A robot's wrist swings on a headed shaft. At the other end, this part clamps two bearing inner rings, two sleeves and the wrist housing into one stack.

- Shaft: 29.98 mm diameter, ending 1.5 mm below the outer face of the last inner ring, with an M8 thread in its end.
- Inner ring: 30 mm bore; its outer face is 36 mm across, and the rollers' cage around it must stay free.
- A fixed cap lies 5.5 mm above that face. Nothing may touch it, the screw included.
- Clamping force: about 12 kN.
- One per robot, 300 a year.

Only 5.5 mm is free above the ring, and a normal M8 head alone is 8 mm high. So the screw is countersunk into the washer. A thickness of 4.5 mm takes the whole 90° sink, 18 mm wide at the top, and leaves 1 mm to the cap.

The outside is 36 mm, the same as the ring's face: larger would reach over the cage. The washer bears on the ring between 30 and 36 mm, 311 mm², so the pressure is 12,000 / 311 = 39 N/mm². C45 takes that pressure without hardening, but not the bending. The screw's head presses at a radius of about 7 mm and the ring carries from 15 mm, so each radial section takes 12,000 × 8 / 2π = 15,300 N·mm. That makes about 800 N/mm² at the edge of the hole, and untreated C45 yields at about 340: the washer would dish as the screw is tightened. So it is made of 42CrMo4, quenched and tempered to a yield point of at least 750 N/mm². Spread over the whole section, with a plastic modulus of 56 mm³, the bending asks for 15,300 / 56 = 273 N/mm². C45 would have only 340 / 273 = 1.25 times that, which the scatter of a torque wrench can use up; 42CrMo4 has 750 / 273 = 2.7 times, and only the edge of the hole yields a little. Because the shaft ends 1.5 mm short, the washer pulls on the stack and never bottoms on the shaft.

It is a plain round piece, turned and parted off from bar, with a 10 mm hole and a small outer chamfer. The bar is bought quenched and tempered, so the finished washer needs no heat treatment that could warp it.

CAD program (CadQuery, mm):

```python
"""Shaft washer."""

import cadquery as cq

CLEAR = {3: 3.4, 4: 4.5, 5: 5.5, 6: 6.6, 8: 9, 10: 11, 12: 13.5, 16: 17.5}

SHAFT_HEAD, SHAFT_SINK = (36, 4.5), 18  # head and washer clamp cones, sleeves and housing together
SHAFT_SCREW = 8


def washer_profile():
    hole, r, high = CLEAR[SHAFT_SCREW] / 2, SHAFT_HEAD[0] / 2, SHAFT_HEAD[1]
    return (hole + 0.5, 0), (r, 0), (r, high - 0.5), (r - 0.5, high), (SHAFT_SINK / 2, high), (hole + 0.5, high + hole + 0.5 - SHAFT_SINK / 2)


# 42CrMo4, quenched and tempered to a yield point of at least 750 N/mm2: the screw bends it over the ring's bore
profile = washer_profile()

result = cq.Workplane("XZ").polyline(profile).close().revolve(360, (0, 0, 0), (0, 1, 0))
```
